This part closes the top or the bottom of a busway elbow and ties its two walls together; the elbow needs one of each, so 4,000 a year.

Take the crossing of the legs' middle lines as datum. Each wall has a 1.5 mm steel flange that lies flat on the cover's inside, with its free edge 67.75 mm from the middle line. The flanges run out to 200 mm on both legs. On the outside of the bend they start 30 mm from the datum; on the inside they meet in a mitre. They have 4 mm holes at 100 and 180 mm, 61 mm either side of the middle. They are galvanised, and kept free of paint where the cover grips them.

The run's joint covers need 13 mm holes at 162 mm, 42 mm either side. The run is 140 mm wide, and nothing may stand out beyond that. In a short circuit the walls are driven apart with about 10 N per mm of leg at each cover. The cover must be earthed through the walls, and hold the corner at 90 degrees within 1 degree.

An L cut from one sheet holds the angle by itself; two straight covers would need a joint at the corner. It is 1.5 mm DC01 steel, laser cut.

The long edges fold back round the flanges as 15 mm hems. When the walls are driven apart, the flange edges push into the folds, and 10 N/mm over 1.5 mm of sheet is 7 MPa of tension. The flange pulls 1.5 mm off the middle of the cover's sheet, which adds 10 x 1.5 / (1.5² / 6) = 40 MPa of bending. Together that is 47 MPa, a third of DC01's yield of at least 140 MPa. The folds bring the width to exactly 140 mm.

The lips are started on the brake, the cover is zinc plated and thinly painted, with the lips' inner faces masked, and the lips are closed at assembly. Eight 4 mm buttons, 0.8 mm high, are then clinched into the flange holes. They stop the cover sliding and, bare zinc on bare zinc, bond it to earth.

On the inside of the bend the hems stop 77 mm from the datum, to leave room for the brake's die. The outer corner is cut off at 45 degrees, where there are no flanges to hold.

CAD program (OpenSCAD, mm):

```openscad
// Cover. The hems close round the webs' flanges, and are clinched into them.

$fn = 96;

WIDTH = 140;
LEG = 200;
SHEET = 1.5;
HEM = 15;
CUT_CORNER = 30;
HEM_START = 77;  // the inner hems stop short of the corner to clear the brake's die
// for the joint covers of the run
FIXING_D = 13;
FIXING_AT = 162;
FIXING_PITCH = 84;
// buttons punched from the hems into the flanges
CLINCH_AT = [100, 180];
CLINCH_PITCH = 122;
CLINCH_D = 4;
CLINCH_H = 0.8;
HEM_R = SHEET / 2;
HEM_ROOT = WIDTH / 2 - HEM_R - SHEET;  // where the hems leave the cover and the flanges end
HEM_LEG = HEM - HEM_R - SHEET;
FIXINGS = [for (side = [-1, 1]) [-FIXING_AT, side * FIXING_PITCH / 2]];
DIAGONAL = [1, -1, 0];  // normal of the plane in which the legs mirror each other
eps = 0.01;

// A round nose of radius r with a straight tail.
module fold(r, tail) {
    hull() {
        circle(r);
        translate([-tail, -r]) square([tail, 2 * r]);
    }
}

// A folded hem, its bend and its straight; the inner ones are mitred.
module hem(side) {
    start = side < 0 ? HEM_START : CUT_CORNER;
    mitre = side < 0 ? HEM_LEG : 0;
    tip = HEM_ROOT - HEM_LEG;
    hinge = SHEET + HEM_R;

    mirror([0, side < 0 ? 1 : 0, 0])
        difference() {
            translate([-LEG, HEM_ROOT, hinge])
                rotate([90, 0, 90])
                    linear_extrude(LEG - start)
                        difference() {
                            fold(hinge, HEM_LEG);
                            fold(HEM_R, HEM_LEG + eps);
                        }
            if (mitre > 0)
                translate([0, 0, hinge])
                    linear_extrude(hinge + eps)
                        polygon([
                            [-start + eps, HEM_ROOT + eps],
                            [-start - mitre - eps, tip - eps],
                            [-start + eps, tip - eps]
                        ]);
        }
}

module clinches(side, level, h) {
    for (at = CLINCH_AT)
        translate([-at, side * CLINCH_PITCH / 2, level - CLINCH_H])
            cylinder(d = CLINCH_D, h = h);
}

module cover() {
    linear_extrude(SHEET)
        difference() {
            polygon([
                [-LEG, -HEM_ROOT],
                [-HEM_ROOT, -HEM_ROOT],
                [HEM_ROOT, -CUT_CORNER],
                [-CUT_CORNER, HEM_ROOT],
                [-LEG, HEM_ROOT]
            ]);
            for (p = FIXINGS)
                translate(p) circle(d = FIXING_D);
        }

    for (side = [-1, 1])
        difference() {
            union() {
                hem(side);
                clinches(side, 2 * SHEET, CLINCH_H + eps);  // buttons
            }
            clinches(side, 3 * SHEET, CLINCH_H + eps);  // dimples
        }
}

union() {
    cover();
    mirror(DIAGONAL) cover();
}
```
